A motor-driven drum winds a 0.5 mm cord that may go slack. This part keeps it in place, stops the drum and carries its angle sensor. Datum: shaft axis at the motor's face; "in" is toward the arm the cord serves.

- Seat: a flat sheet at 2 mm, with M3 motor threads behind it 15.5 mm out and 15.5 mm above and below the axis.
- Drum: 24 mm flanges from 13 to 19 mm, groove at 16 mm, winding radius 8 mm.
- Cord exit: a 3 mm tube with 1.5 mm bore, its lower end 26 mm up and 12 mm in, at 16 mm. A tabletop lies 30 mm up.
- Stop: a 2 mm drum pin at 8 mm, reaching 17 mm from the axis, points in at mid-travel. Stop it 160° either way against 0.48 N m.
- Sensor board: chip side at 25.5 mm, holes 16 mm above and below the axis, for 2.9 x 9.5 mm tapping screws.
- New cord enters the groove 140° from the top, on the inner side. A clamp at 8 mm needs access from below.
- Nine a year.

Ring, funnel, stop and sensor posts in one piece would be awkward to mill, and nine a year never pay for a mould. Nylon powder printing makes the shape without supports.

The ring is then bored to 24.5 mm. Its gap to the flanges is 0.25 mm, half the cord, so a slack loop cannot slip out. Being 8 mm wide, it reaches 1 mm past both flanges.

A 4 mm foot sits on two motor screws, whose countersunk heads centre the part. Between foot and ring stands the stop post. Its flanks are angled so that the pin lies flat on them at 160° either way; 0.48 N m at about 14.6 mm presses with 33 N.

A funnel narrows from about 3 mm at the ring to 1.5 mm at the tube's seat, and its block ends 1 mm below the table. A 6 x 3 mm window lets new cord in. The two 7 mm sensor pillars start at 12 mm, which leaves the clamp open from below.

The model, in build123d:

```python
"""Tendon keeper. A ring round the drum's flanges keeps a slack tendon in its groove, and a funnel leads it up into the liner. The post between foot and ring
is the drum's stop both ways, and two pillars carry the encoder. Countersunk screws centre it on the motor.
The origin is the shaft's axis at the motor's face; x points up, y in toward the arm, and z along the shaft away from the motor"""

import math
from build123d import *

M3_SINK = 6.72
CROSS_PIN_D = 2
TENDON_R = 12
LINER_D = 3
LINER_BORE = 1.5
LINER_SEAT = 3.2
MOTOR_HOLES = 31
MOTOR_FACE = 16
SHEET_T = 2
WIND_R = 8
DRUM_FLANGE_D = 24
DRUM_GROOVE = 3
DRUM_BREAK = 0.3
EYE_AT = 300
DRUM_STOP = 160
KEEPER_GAP, KEEPER_D, KEEPER_W = 0.25, 29, 8  # the ring clears the drum's flanges by half a tendon
KEEPER_BORE = DRUM_FLANGE_D + 2 * KEEPER_GAP
KEEPER_FOOT, KEEPER_FOOT_W, KEEPER_SCREW_HOLE = 4, 10, 3.2
GUIDE_AT, GUIDE_TOP, GUIDE_W, GUIDE_T, FUNNEL_D = 26, 29, 9, 7, 4  # over the shaft: the floor of the liner's seat, and the guide's top
WINDOW_W, WINDOW_AT = 6, EYE_AT - DRUM_STOP  # with the drum paid out to its stop, a new tendon is led through this window into the eye, a hole in the drum's flange nearer the motor
PILLAR_D, PILLAR_AT, PILLAR_HOLE, PILLAR_HOLE_L, ENCODER_Z = 7, 16, 2.3, 10, 25.5  # the encoder's chip lies 1.25 from the magnet on the drum's end
UP = (Align.CENTER, Align.CENTER, Align.MIN)


def corners(w, h):
    return [(x * w / 2, y * h / 2) for x, y in ((-1, -1), (1, -1), (1, 1), (-1, 1))]


OUTER_SCREWS = corners(MOTOR_HOLES, MOTOR_HOLES)[:2]

low, back, flank = MOTOR_FACE - KEEPER_W / 2, (MOTOR_HOLES + KEEPER_FOOT_W) / 2, math.radians(180 - DRUM_STOP)
apex = CROSS_PIN_D / 2 / math.sin(flank)
with BuildPart() as keeper:
    with BuildSketch(Plane.XY.offset(SHEET_T)):
        with Locations((0, -MOTOR_HOLES / 2)):
            SlotCenterToCenter(MOTOR_HOLES, KEEPER_FOOT_W)
    extrude(amount=KEEPER_FOOT)
    with BuildSketch(Plane.XY.offset(SHEET_T)):
        Polygon((0, -apex), *((s * (back - apex) * math.tan(flank), -back) for s in (-1, 1)), align=None)
    extrude(amount=low + KEEPER_W - SHEET_T)
    with Locations((0, 0, MOTOR_FACE)):
        Cylinder(KEEPER_D / 2, KEEPER_W)
    with Locations((0, TENDON_R + LINER_D - GUIDE_W / 2, MOTOR_FACE)):
        Box(GUIDE_TOP, GUIDE_W, GUIDE_T, align=(Align.MIN, Align.CENTER, Align.CENTER))
    with Locations([(s * PILLAR_AT, 0, low) for s in (-1, 1)]):
        Cylinder(PILLAR_D / 2, ENCODER_Z - low, align=UP)
    Hole(KEEPER_BORE / 2)
    for x, y, d in ((0, WIND_R, FUNNEL_D), (GUIDE_AT, TENDON_R, LINER_BORE)):
        with BuildSketch(Plane.YZ.offset(x)):
            with Locations((y, MOTOR_FACE)):
                Circle(d / 2)
    loft(mode=Mode.SUBTRACT)
    with Locations(Pos(GUIDE_TOP, TENDON_R, MOTOR_FACE) * Rot(0, 90, 0)):
        CounterSinkHole(LINER_SEAT / 2, LINER_SEAT / 2 + DRUM_BREAK, GUIDE_TOP - GUIDE_AT, 90)
    with Locations(Rot(0, 0, WINDOW_AT) * Pos(KEEPER_D / 2, 0, MOTOR_FACE)):
        Box(KEEPER_W, WINDOW_W, DRUM_GROOVE, mode=Mode.SUBTRACT)
    with Locations([(x, y, SHEET_T + KEEPER_FOOT) for x, y in OUTER_SCREWS]):
        CounterSinkHole(KEEPER_SCREW_HOLE / 2, M3_SINK / 2, KEEPER_FOOT, 90)
    with Locations([(s * PILLAR_AT, 0, ENCODER_Z) for s in (-1, 1)]):
        Hole(PILLAR_HOLE / 2, PILLAR_HOLE_L)

result = keeper.part
```
